Please draw the top of our egg-shaped quadcopter, above height 57.7. Heights are from the floor, in mm; the egg is an ellipsoid 50 across and 64 tall, centred at 36.

It guides an 8.3 round push button on the axis, whose flange rests upward at 64.0 with 3.4 N. A key on the flange, 1.0 wide and 2.0 high, reaches out to radius 4.9 at 0°; the rear is at 90°. It holds down a circuit board, top face at 59.4. Board and shell have 1.6 holes at radius 7, at 45 and 225°.

A USB socket, 8 × 3 overall, stands 9.6 behind the axis up to 64.3. Plug grips measure up to 10.6 × 8.5.

At 45, 135, 225 and 315°, arm roots 8.7 wide turn on 1.2 × 14 pins at radius 15.3, height 56.2, rising to 60.5 at radius 16. Each pin lies in a groove, open from above, that runs inboard to radius 13.6. Beyond 5.9 on either side of the arm's middle, lips of the shell, flush at 57.7, cover the pin's ends. The pins must not slide back.

100,000 a year, indoors.

One ABS moulding, parted at its rim, does all four jobs. The skin is 0.9 mm.

A collar guides the button with 0.2 mm of play all round, and its lower end at 64 mm stops the flange. Two bosses reach down to the board over the 1.6 mm holes. They take 1.4 mm tapping screws from below, so no screw shows, and webs tie them to the collar. Two slimmer posts beside the USB socket hold the board when a plug is pulled out.

The plug's grip is wider than the socket, so the rear has a flat recess 11.2 mm wide, sunk to 65 mm, with the socket's opening in its floor.

Arched notches rise to 60.65 mm, just clear of the open arm roots at 60.5. Beside each notch, pegs drop into the groove behind the pin and keep it from sliding inboard.

CAD program (CadQuery, mm):

```python
"""Cap."""

import math
import cadquery as cq

EGG_R, EGG_H, WAIST = 25, 32, 36
SKIN, WALL, RIB = 0.9, 1.0, 0.9  # of the shells and cap, of the smaller pieces, of ribs
DRAFT, FINE_DRAFT = 1.0, 0.6
CAP_Z = 57.7
TOP_Z = WAIST + EGG_H
ARMS = {"front left": (315, "A", 78), "front right": (225, "B", 98), "rear left": (45, "B", 108), "rear right": (135, "A", 72)}  # slot, propeller, its angle to the arm
SLOTS = [slot for slot, _, _ in ARMS.values()]
SLOT_HALF = 4.75
SLOT_HALF_TOP = 4.5
HINGE_U = 15.3
HINGE_Z = 56.2
PIN_D = 1.2
PIN_L = 14
SEAT_W, SEAT_V, SEAT_SLIDE = 1.25, PIN_L / 2 + 0.1, 0.85  # the pin is laid in this far inboard, and slides out under two lips
SEAT_MOUTH, SEAT_OUT = 1.5, HINGE_U + SEAT_W / 2
SEAT_IN = SEAT_OUT - SEAT_SLIDE - SEAT_MOUTH
NOTCH_Z, NOTCH_EDGE_Z = 60.65, 60.1
LINTEL_U = 13.2
TUB_U = 11.5
SCREW_D = 1.4
SCREW_PILOT = 1.1
CAP_SCREW_L = 6
TOWER_U, TOWER_SLOTS = 7, (45, 225)
KEEPER_X = 5.6
KEEPER_Y = 9.9
KEEPER_D = 1.4
BUTTON_R = 4.15
BUTTON_PLAY = 0.2
FLANGE_Z = 64.0
KEY_W = 1.0
KEY_H = 2.0
BOARD_T = 0.8
BOARD_Z = 58.6
BOARD_TOP = BOARD_Z + BOARD_T
USB_Y = 9.6
USB_OVERALL_W, USB_OVERALL_L, PORT_PLAY = 8, 3, 0.35  # the socket over its rim, and the room round it in the cap
GRIP_W, GRIP_T = 10.6, 8.5  # the largest overmould of a USB Micro-B plug, which the cap's recess takes
RECESS_W, RECESS_Y, RECESS_Z, RECESS_R = GRIP_W + 0.6, USB_Y - GRIP_T / 2 - 0.15, 65, 2
BEYOND = EGG_R + 2


def lean(depth, angle=DRAFT):
    return abs(depth) * math.tan(math.radians(angle))


def polar(r, angle):
    return r * math.cos(math.radians(angle)), r * math.sin(math.radians(angle))


def turned(part, slot):
    """A part drawn along +x, turned to its slot."""
    return part.rotate((0, 0, 0), (0, 0, 1), slot)


def mirrored(half):
    """A section that is the same on both sides of v = 0."""
    return half + [(-v, z) for v, z in reversed(half)]


def egg(inset=0.0):
    r, h = EGG_R - inset, EGG_H - inset
    return (
        cq.Workplane(cq.Plane(origin=(0, 0, 0), xDir=(1, 1, 0), normal=(1, -1, 0)))
        .moveTo(0, WAIST - h)
        .ellipseArc(r, h, -90, 90)
        .close()
        .revolve(360, (0, 0, 0), (0, 1, 0))
    )


def layer(z0, z1):
    return cq.Workplane("XY", origin=(0, 0, z0)).rect(4 * EGG_R, 4 * EGG_R).extrude(z1 - z0)


def skin(z0, z1):
    """The egg's wall between two heights."""
    return egg().cut(egg(SKIN)).intersect(layer(z0, z1))


def boss(x, y, d, tip, root, angle=FINE_DRAFT):
    """A round boss or core pin that is d across at its tip and grows by its draft toward its root."""
    grown = d / 2 + lean(root - tip, angle)
    low, high = (d / 2, grown) if tip < root else (grown, d / 2)
    return cq.Workplane(obj=cq.Solid.makeCone(low, high, abs(root - tip), cq.Vector(x, y, min(tip, root))))


def along_u(section, u0, u1):
    """A section (v, z) drawn out along a slot."""
    return cq.Workplane("YZ", origin=(u0, 0, 0)).polyline(section).close().extrude(u1 - u0)


def along_v(outline, v0, v1):
    """An outline (u, z) drawn out across a slot."""
    return cq.Workplane("XZ", origin=(0, v1, 0)).polyline(outline).close().extrude(v1 - v0)


def web(outline, section):
    """An upright rib or wall: its outline seen from the side, and its drafted section."""
    return along_v(outline, -EGG_R, EGG_R).intersect(along_u(section, 0, BEYOND + 1))


def rib_section(v, tip, root, thick=RIB):
    grown = thick / 2 + lean(root - tip, FINE_DRAFT)
    return [(v - thick / 2, tip), (v + thick / 2, tip), (v + grown, root), (v - grown, root)]


def wall_back(z):
    return SLOT_HALF + RIB + lean(z - WAIST, FINE_DRAFT)


def arm_notch():
    """The arched notch in the cap under which an arm's root turns."""
    low, high = (SLOT_HALF_TOP + 0.05, CAP_Z - 2), (SLOT_HALF_TOP - 0.02, NOTCH_EDGE_Z)
    return (
        cq.Workplane("YZ", origin=(TUB_U, 0, 0))
        .polyline(mirrored([high, low]))
        .threePointArc((0, NOTCH_Z), high)
        .close()
        .extrude(EGG_R - TUB_U)
    )


def button_hole():
    return boss(0, 0, 2 * (BUTTON_R + BUTTON_PLAY), TOP_Z + 1, FLANGE_Z - 1)


def rounded(width, height, r):
    return cq.Sketch().rect(width, height).vertices().fillet(r)


def charge_port():
    """The hole that the charging socket stands in."""
    return (
        cq.Workplane("XY", origin=(0, USB_Y, BOARD_TOP + 2))
        .placeSketch(rounded(USB_OVERALL_W + 2 * PORT_PLAY, USB_OVERALL_L + 2 * PORT_PLAY, 0.5))
        .extrude(RECESS_Z - BOARD_TOP - 2, taper=DRAFT)
    )


def plug_recess(grown=0.0):
    """The flat that is sunk into the cap's rear for the grip of the charging plug."""
    return (
        cq.Workplane("XY", origin=(0, RECESS_Y - grown + 12 / 2, TOP_Z))
        .placeSketch(rounded(RECESS_W + 2 * grown, 12, RECESS_R + grown))
        .extrude(RECESS_Z - grown - TOP_Z, taper=DRAFT)
    )


pin_top, pin_in, wall_v = HINGE_Z + PIN_D / 2 + 0.02, HINGE_U - PIN_D / 2 - 0.02, SLOT_HALF_TOP + 0.1

# Collar for the button, bosses for the screws, keepers for the board and the floor of the recess
inside = boss(0, 0, 2 * (BUTTON_R + BUTTON_PLAY + WALL), FLANGE_Z, TOP_Z)
for slot in TOWER_SLOTS:
    inside = inside.union(boss(*polar(TOWER_U, slot), 2.2 * SCREW_D, BOARD_TOP, TOP_Z))
    inside = inside.union(turned(along_u(rib_section(0, FLANGE_Z, TOP_Z, 2 * SCREW_D), BUTTON_R, TOWER_U), slot))  # webs join the bosses to the collar
for x in (KEEPER_X, -KEEPER_X):
    inside = inside.union(boss(x, KEEPER_Y, KEEPER_D, BOARD_TOP, TOP_Z))
inside = inside.union(plug_recess(RECESS_Z - FLANGE_Z))
# Pads that back the lips over the pins
for side in (1, -1):
    pad = web([(SEAT_IN, CAP_Z), (EGG_R, CAP_Z), (EGG_R, TOP_Z), (SEAT_IN - 0.2, TOP_Z)], rib_section(side * (SEAT_V - 1.5), CAP_Z, TOP_Z, 3))
    for slot in SLOTS:
        inside = inside.union(turned(pad, slot))
# Lintels over the notches, for an arm that is forced past its stop
lintel = web([(LINTEL_U, NOTCH_EDGE_Z - 0.3), (EGG_R, NOTCH_EDGE_Z - 0.3), (EGG_R, TOP_Z), (LINTEL_U - 0.15, TOP_Z)], rib_section(0, CAP_Z, TOP_Z, 2 * (SLOT_HALF_TOP + 1.5)))
for slot in SLOTS:
    inside = inside.union(turned(lintel, slot))
inside = inside.intersect(egg(SKIN / 2))

# It fills the groove behind the hinge pin, and bears on the pin beside the lip
peg = along_v([(SEAT_IN + 0.05, CAP_Z), (SEAT_IN + 0.1, HINGE_Z - 0.4), (pin_in - 0.15, HINGE_Z - 0.4), (pin_in, HINGE_Z), (pin_in + 0.05, CAP_Z)], wall_v, SEAT_V - 0.15).union(
    along_v([(pin_in - 0.3, CAP_Z), (pin_in - 0.3, pin_top), (SEAT_OUT - 0.15, pin_top), (SEAT_OUT - 0.1, CAP_Z)], wall_v, wall_back(CAP_Z) - 0.1)
)

cap = skin(CAP_Z, TOP_Z + 1).union(inside)
for slot in SLOTS:
    for part in (peg, peg.mirror("XZ")):
        cap = cap.union(turned(part, slot))
for slot in SLOTS:
    cap = cap.cut(turned(arm_notch(), slot))
cap = cap.cut(button_hole())
cap = cap.cut(plug_recess()).cut(charge_port())
# Keyway and pilot holes
cap = cap.cut(along_u(rib_section(0, FLANGE_Z + KEY_H + 0.1, FLANGE_Z, KEY_W + 0.4), BUTTON_R - 1, BUTTON_R + 1.6))
for slot in TOWER_SLOTS:
    cap = cap.cut(boss(*polar(TOWER_U, slot), SCREW_PILOT, BOARD_Z - WALL + CAP_SCREW_L + 0.8, BOARD_TOP))

result = cap
```
